Rocking frame that carries a switch's spring past centre. It turns 26° about the x axis; positions are at mid-swing, y rearward, z up.

- Hubs: flat faces at x = ±179, M6 screws at y = ±12.
- Drive: a fork slot 13.8 mm wide at x = -176.5, y = -107, tilting ±25°.
- Spring post with a 12 mm tenon, 164 mm out and 10° below the rearward horizontal, standing inward from x = -174. Pull up to 440 N.
- Interlock slide: a round head, 10 x 2.5 mm, at x = 81, z = 16.6; to be moved 7.6 mm.
- Stops: faces at y = -0.6 and 73.7, z = -99 to -59, x = 170.5 to 188.
- Rocker, 3 mm thick at x = -145 to -142, pivoted at y = 142, z = -25; when closed, its 26 mm wide arm points forward and 10° down. If it sticks, force it over late in the opening stroke.
- A handle on either hub adds 27 N m to the spring's 7 N m.
- Indoors; 1,500 a year.

The two hubs must turn as one, so I fold a U that spans the box: two side plates and a bridge 44 mm wide. All five functions are cut or bent into the same sheet, which keeps their angles together. S355MC folds and welds easily; the post is welded in before zinc plating.

The sheet is 5 mm because the bridge carries torque from the left hub to the stop at the right. The slot for the slide's head leaves two strips, each 16.9 mm wide, with a torsion factor of 0.273: 34,000 / (2 x 0.273 x 16.9 x 5²) = 147 MPa in shear. S235 would yield there under the full load, at about 135 MPa, so the sheet is S355MC, which bears about 205 MPa.

The left plate has a 32 mm wide arm to the post and a tongue to the fork. The tongue's end is 12 mm high. Tilted 25°, its 5 x 12 mm section needs 13.0 mm, so it runs in the 13.8 mm slot.

The right plate ends in a 40 mm disc that meets the stops. A folded kicker under the arm reaches inward and pushes a stuck rocker.

The bridge swings its slot 7.6 mm, but any play around the slide's 10 mm head is lost to the slide: a slot 10.8 mm long would move it only 6.8 mm, 0.8 mm too little. So the slot is 10.2 mm long. With the head at z = 16.6 that still gives only 2 x (16.6 x tan 12.97° - 0.1) = 7.4 mm, so I ask the slide's designer to raise the head 0.4 mm, to z = 17.0: 2 x (17.0 x tan 12.97° - 0.1) = 7.6 mm.

The model, in build123d:

```python
"""Bail."""

from math import cos, radians, sin
from build123d import *

BRACKET = 2.5
LEVER = 3
SNUG6 = 6.2
DRIVER_X = 80
BAIL_X = 179
BAIL_T = 5  # sheet S355MC
BAIL_RISE = 17
TONGUE = 107
BAIL_WIDE, KICKER_AT, KICKER_DROP, KICKER_WIDE = 44, 138, 40, 26
PEG_AT = 12
HUB_SCREWS = [(-PEG_AT, 0), (PEG_AT, 0)]
STOP_ARM = 84
STOP_ANGLE = -63.5
STOP_END = 20
TENON_D = 12
RAIL_X = 145.5
STUD_X = 159
TOGGLE_ANGLE = -10
TOGGLE_ARM = 164


def polar(radius, angle, centre=(0, 0)):
    return centre[0] + radius * cos(radians(angle)), centre[1] + radius * sin(radians(angle))


def level(z):
    return Plane.XY.offset(z)


def front(y):
    return Plane.XZ.offset(-y)


def side(x):
    return Plane.YZ.offset(x)


def outline(*corners):
    """A polygon in the sketch that is being drawn; a corner is (u, v) or (u, v, radius)."""
    with BuildSketch() as polygon:
        with BuildLine():
            Polyline([corner[:2] for corner in corners], close=True)
        make_face()
        for u, v, radius in (corner for corner in corners if len(corner) == 3):
            fillet(polygon.vertices().sort_by_distance((u, v, 0))[0], radius)
    add(polygon.sketch)


def plate(plane, thick, *corners, mode=Mode.ADD):
    with BuildSketch(plane) as face:
        outline(*corners)
    extrude(face.sketch, thick, dir=plane.z_dir, mode=mode)


def fold(plane, wide, thick, *points, radius=None):
    """Extrudes a bent section. The metal lies left of the points; bends have a radius of one thickness if none is given."""
    inner, path = radius or thick, [Vector(point) for point in points]
    lefts = [Vector(0, 0, 1).cross(b - a).normalized() for a, b in zip(path, path[1:])]
    near, far = [], []
    for p, a, b in zip(path, lefts[:1] + lefts, lefts + lefts[-1:]):
        q, turn = p + (a + b) * (thick / (1 + a.dot(b))), a.cross(b).Z
        near.append((p.X, p.Y, inner + thick * (turn > 0))[:2 if a is b else 3])
        far.append((q.X, q.Y, inner + thick * (turn < 0))[:2 if a is b else 3])
    plate(plane, wide, *near, *reversed(far))


def pads(plane, high, size, *points, taper=0, mode=Mode.ADD):
    """Extrudes a circle (diameter) or a rounded rectangle (wide, long, radius) at each point."""
    with BuildSketch(plane) as faces, Locations(*points):
        RectangleRounded(*size) if isinstance(size, tuple) else Circle(size / 2)
    extrude(faces.sketch, high, taper=taper, mode=mode)


def holes(plane, size, *points, reach=6):
    """Cuts through the sheet that lies within reach of the plane."""
    pads(plane.offset(-reach), 2 * reach, size, *points, mode=Mode.SUBTRACT)


def arm(a, b, wide, mode=Mode.ADD):
    """A round-ended bar or slot in the sketch that is being drawn."""
    SlotCenterPoint((Vector(a) + Vector(b)) / 2, b, wide, mode=mode)


top, post, stop = BAIL_RISE + BAIL_T / 2, polar(TOGGLE_ARM, TOGGLE_ANGLE), polar(STOP_ARM, STOP_ANGLE)
kicker = Plane((0, *polar(KICKER_DROP, TOGGLE_ANGLE - 90, polar(KICKER_AT, TOGGLE_ANGLE))), (1, 0, 0), (0, *polar(-1, TOGGLE_ANGLE)))
with BuildPart() as bail:
    fold(front(BAIL_WIDE / 2), BAIL_WIDE, BAIL_T, (BAIL_X, -20), (BAIL_X, top), (-BAIL_X, top), (-BAIL_X, -20))
    fold(kicker, KICKER_WIDE, BAIL_T, (-BAIL_X, KICKER_DROP), (-BAIL_X, -BAIL_T), (-RAIL_X - 5, -BAIL_T))
    # If the spring has not thrown the rocker by the last fifth of the stroke, the kicker's finger forces it open
    plate(kicker.offset(KICKER_WIDE / 2), KICKER_WIDE / 2, (-STUD_X, -BAIL_T), (LEVER - RAIL_X, -BAIL_T), (LEVER - RAIL_X, 0), (-STUD_X, 0))
    with BuildSketch(side(-BAIL_X)):
        Polygon((-TONGUE, -4), (15 - TONGUE, -4), (-BAIL_WIDE / 2, -20), (0, -20), (0, 4), (-TONGUE, 4), align=None)
        with Locations((-TONGUE, 0)):
            Circle(6)
        arm((0, -12), post, 32)
    with BuildSketch(side(BAIL_X - BAIL_T)):
        arm((4, -10), stop, 24)
        with Locations(stop):
            Circle(STOP_END)
    extrude(amount=BAIL_T)
    holes(side(0), SNUG6, *HUB_SCREWS, reach=BAIL_X)
    holes(side(-BAIL_X), TENON_D + 0.2, post)
    holes(level(top), (6, 10.2, 0.5), (DRIVER_X + BRACKET / 2, 0))  # for the slide's 10 mm head, to be raised to z = 17.0; play here is lost travel

result = bail.part
```
